- Closes the front of a spring can that balances a robot arm. It guides the pull rod and takes the springs' thrust.
- Datum: the can's front face, z = 0, with z outward along the rod.
- Can: 330 mm across; mouth 290 mm, 14 deep; twelve M10 threads on 308 mm.
- Springs inside: outside diameters 276, 218 and 170 mm, bar 24, 19 and 15 mm. Their ends stand at z −6, 0 and 6.
- Rod bush: 60.08 mm shank, pressed in from inside; its 72 mm flange stops at z 6, and an outer circlip, 68.6 mm across, sits at z 58.2. It takes grease at z 45.
- The robot's arm passes close over the top: within 60 mm to each side, the lid may reach no more than 159 mm from the axis.
- Thrust: 15 to 29 kN, pulsing.
- The piston pumps air, which must stay clean of foundry dust.
- Needed: 1,000 a year.

The thrust pushes the lid off the can, so the twelve M10 screws share 29 kN, or 2.4 kN each. The springs push with about 15 kN even when the rod is unpinned, and are then still some 230 mm from slack: if the screws are undone outside a press, the lid shoots off. A plain lid wouldn't say so, and therefore raised letters, 10 mm high, are cast on the flat inside the screws: "SPRING LOADED - OPEN ONLY IN A PRESS". Ductile iron bears the pulsing load, and sand casting gives the boss and the hollow behind it. Spigot, spring seats and bush seat are milled in one set-up, which keeps springs and rod on one axis.

The plate is 22 mm thick at the screws. Its top rises to z 34 round the boss, which goes on to z 58 to hold the bush. The 60 mm bore runs right through, and the boss's end is milled flat at z 58, so the 68.6 mm circlip bears on about 4 mm of iron. A cast relief there, 68 mm wide, would leave it only 0.3 mm, and it could slip in. A 289.96 mm spigot centres it in the can. Three stepped recesses, each 6 mm deep and 2 mm wider than its spring, keep the springs apart.

A ring-shaped pocket lies between bush and inner spring. Four M10x1 ports open into it and take filter plugs, so the can breathes without drawing in dust. A fifth port in the boss's side, at z 45, feeds grease to the bush. The rim is cut flat at 159 mm for the passing arm.

The model, in build123d:

```python
"""Balancer lid."""

import functools
import math
from collections import namedtuple
from build123d import *

PLAY = 0.04
LEAD_IN = 0.4
PITCH = {4: 0.7, 5: 0.8, 6: 1, 8: 1.25, 10: 1.5, 12: 1.75, 16: 2, 20: 2.5, 30: 2}
PORT_PITCH = {10: 1, 16: 1.5, 75: 1.5}  # DIN 910 plugs and DIN 71412 nipples; bulkhead fittings and glands to EN 60423
CLEARANCE = {4: 4.5, 5: 5.5, 6: 6.6, 8: 9, 10: 11, 12: 13.5, 16: 17.5, 20: 24}
LID_CIRCLE = (308, 12, 15)
CAN_RADIUS = 158
CAN_WALL = 15
CAN_LID = 22
CAN_FLAT = 159  # on top of rim and lid: the lower arm comes down over it as it runs into its rear stop
Spring = namedtuple("Spring", "wire outer coils free hand")
SPRINGS = {"Outer spring": Spring(24, 276, 6.5, 680, "right"), "Middle spring": Spring(19, 218, 8.5, 680, "left"), "Inner spring": Spring(15, 170, 11, 680, "right")}
SPRING_STEP, SPRING_PLAY = 6, 2  # each stands on a step of the piston and in a recess of the lid


def face(way, x=0, y=0, z=0):
    """A plane through a point that looks along an axis, out of the metal."""
    normal = [(1 if way[0] == "+" else -1) * (way[1] == axis) for axis in "XYZ"]
    return Plane((x, y, z), (0, 1, 0) if way[1] == "X" else (1, 0, 0), normal)


def polar(radius, angle):
    return radius * math.cos(math.radians(angle)), radius * math.sin(math.radians(angle))


def spots(on, points):
    return [Plane(on.from_local_coords(tuple(point)), on.x_dir, on.z_dir) for point in points]


def circle(on, diameter, count, start=0):
    return spots(on, [polar(diameter / 2, start + 360 * k / count) for k in range(count)])


CUT = Mode.SUBTRACT


def outline(on, points):
    """A sketch through corners (x, y) or (x, y, radius)."""
    if sum(a[0] * b[1] - a[1] * b[0] for a, b in zip(points, [*points[1:], points[0]])) < 0:
        points = points[::-1]
    with BuildSketch(on) as sketch:
        Polygon(*[point[:2] for point in points], align=None)
        for x, y, radius in (point for point in points if len(point) == 3 and point[2]):
            fillet(sketch.vertices().sort_by_distance((x, y, 0))[0], radius)
    return sketch.sketch


def pad(on, points, depth, edge=0, mode=Mode.ADD, draft=0):
    """Extrudes an outline along its plane's normal; edge rounds both rims, and draft narrows the far one."""
    with BuildPart(mode=Mode.PRIVATE) as lump:
        extrude(outline(on, points), depth, dir=on.z_dir, taper=draft)
        if edge:
            fillet(lump.faces().filter_by(on).edges(), edge)
    add(lump.part, mode=mode)


def end(points, x0, x1, edge=0, mode=Mode.ADD):
    """A pad drawn from the side (y, z), along x; y points up, to the passing arm."""
    pad(face("+X", x0), points, x1 - x0, edge, mode)


def revolved(places, profile):
    with BuildPart(mode=Mode.PRIVATE) as lump:
        revolve(outline(Plane.XZ, profile), Axis.Z)
    return [on.location * lump.solid() for on in (places if isinstance(places, list) else [places])]


def turned(places, profile, mode=Mode.ADD):
    """Revolves a profile of (radius, height) about the normal of a plane, or of each of several."""
    add(revolved(places, profile), mode=mode)


Cut = namedtuple("Cut", "kind places diameter depth")


def feature(kind, places, diameter, depth):
    return Cut(kind, places if isinstance(places, list) else [places], diameter, depth)


seat, recess, spotfaced, drilled, reamed, tapped, ported = (functools.partial(feature, kind) for kind in ("seat", "recess", "spotfaced", "drilled", "reamed", "tapped", "ported"))
THREADS = {"tapped": PITCH, "ported": PORT_PITCH}


def machine(cuts, drill_point=140):
    """Seats (with a lead-in), recesses, spot faces, and drilled, reamed and threaded holes with their drill points."""
    tools = []
    for kind, places, diameter, depth in cuts:
        r, point = diameter / 2, math.tan(math.radians(90 - drill_point / 2))
        if kind in THREADS:
            pitch = THREADS[kind][diameter]
            core, floor = r - pitch / 2, depth + 2 * pitch
            wall = [(r, 0), (r, -depth), (core, -depth), (core, -floor), (0, -floor - core * point)]
        elif kind == "seat":
            wall = [(r + LEAD_IN, 0), (r, -LEAD_IN), (r, -depth), (0, -depth)]
        else:
            wall = [(r, 0), (r, -depth), (0, -depth - r * point * (kind in ("drilled", "reamed")))]
        tools += revolved(places, [(0, 0.01), (wall[0][0], 0.01), *wall[1:]])
    add(tools, mode=CUT)


CAN_BORE = 2 * (CAN_RADIUS - CAN_WALL)
LID_BOSS = 58
LID_TOP = 34
BUSH = 60
GREASE_Z = 45
WARNING, LETTER_RADIUS, LETTER_PITCH = "SPRING LOADED - OPEN ONLY IN A PRESS", 135, 4  # cast on, between boss and screw heads; degrees from letter to letter
LETTER_STROKE, LETTER_RAISED = 1.6, 1
# The corners of each letter's strokes: two digits each, across (0 to 2) and up (0 to 4)
STROKES = {"S": "240402222000", "P": "0004242202", "R": "0004242202 1220", "I": "1014", "N": "00042024", "G": "240400202212", "L": "040020",
           "O": "0004242000", "A": "0003142320 0222", "D": "00041423211000", "E": "24040020 0222", "Y": "041224 1210", "-": "0222", " ": ""}
SPRING_SEATS = {name: (k - 1) * SPRING_STEP for k, name in enumerate(SPRINGS)}  # in the lid
LID_VENTS, LID_NIPPLE = circle(face("+Z", z=LID_TOP), 126, 4, 45), face("+Y", 0, 51, GREASE_Z)
SPRING_RECESSES = [recess(face("-Z", z=z - SPRING_STEP), SPRINGS[name].outer + SPRING_PLAY, SPRING_STEP) for name, z in SPRING_SEATS.items()]
BALANCER_LID_CUTS = [
    *SPRING_RECESSES,
    seat(face("-Z", z=SPRING_STEP), BUSH, LID_BOSS - SPRING_STEP + 1),
    drilled(circle(face("+Z", z=CAN_LID), *LID_CIRCLE), CLEARANCE[10], CAN_LID + 1),
    ported(LID_NIPPLE, 10, 24),
    ported(LID_VENTS, 10, 24),
]


def lettering(text, radius, z):
    """The bars of raised letters, 10 mm high, that run round the top of a circle; they are sunk as deep as they stand out."""
    bars, half = [], LETTER_STROKE / 2
    for k, letter in enumerate(text):
        place = Rot(0, 0, LETTER_PITCH * ((len(text) - 1) / 2 - k)) * Pos(0, radius, z)
        for stroke in STROKES[letter].split():
            corners = [((int(x) - 1) * 2.7, (int(y) - 2) * 2.1) for x, y in zip(stroke[::2], stroke[1::2])]
            for (x0, y0), (x1, y1) in zip(corners, corners[1:]):
                bar = Solid.make_box(math.hypot(x1 - x0, y1 - y0) + LETTER_STROKE, LETTER_STROKE, 2 * LETTER_RAISED, Plane((-half, -half, -LETTER_RAISED)))
                bars.append(place * Pos(x0, y0, 0) * Rot(0, 0, math.degrees(math.atan2(y1 - y0, x1 - x0))) * bar)
    return bars


@functools.cache
def balancer_lid_casting():
    spigot = (CAN_BORE + 4 - PLAY) / 2
    with BuildPart() as part:
        turned(Plane.XY, [(0, -2 * SPRING_STEP), (spigot, -2 * SPRING_STEP), (spigot, 0), (165, 0), (164, CAN_LID), (125, CAN_LID), (76, LID_TOP, 10), (51, LID_TOP, 3),
                          (48, LID_BOSS, 2), (0, LID_BOSS)])  # the boss's end is milled flat for the bush's circlip
        turned(Plane.XY, [(40, -15), (72, -15), (70, 13, 2), (42, 13, 4)], CUT)
        end([(CAN_FLAT, 0), (170, 0), (170, CAN_LID), (CAN_FLAT - 1, CAN_LID)], -60, 60, mode=CUT)
        add(lettering(WARNING, LETTER_RADIUS, CAN_LID))
    return part.part


with BuildPart() as part:
    add(balancer_lid_casting())
    machine(BALANCER_LID_CUTS)

result = part.part
```
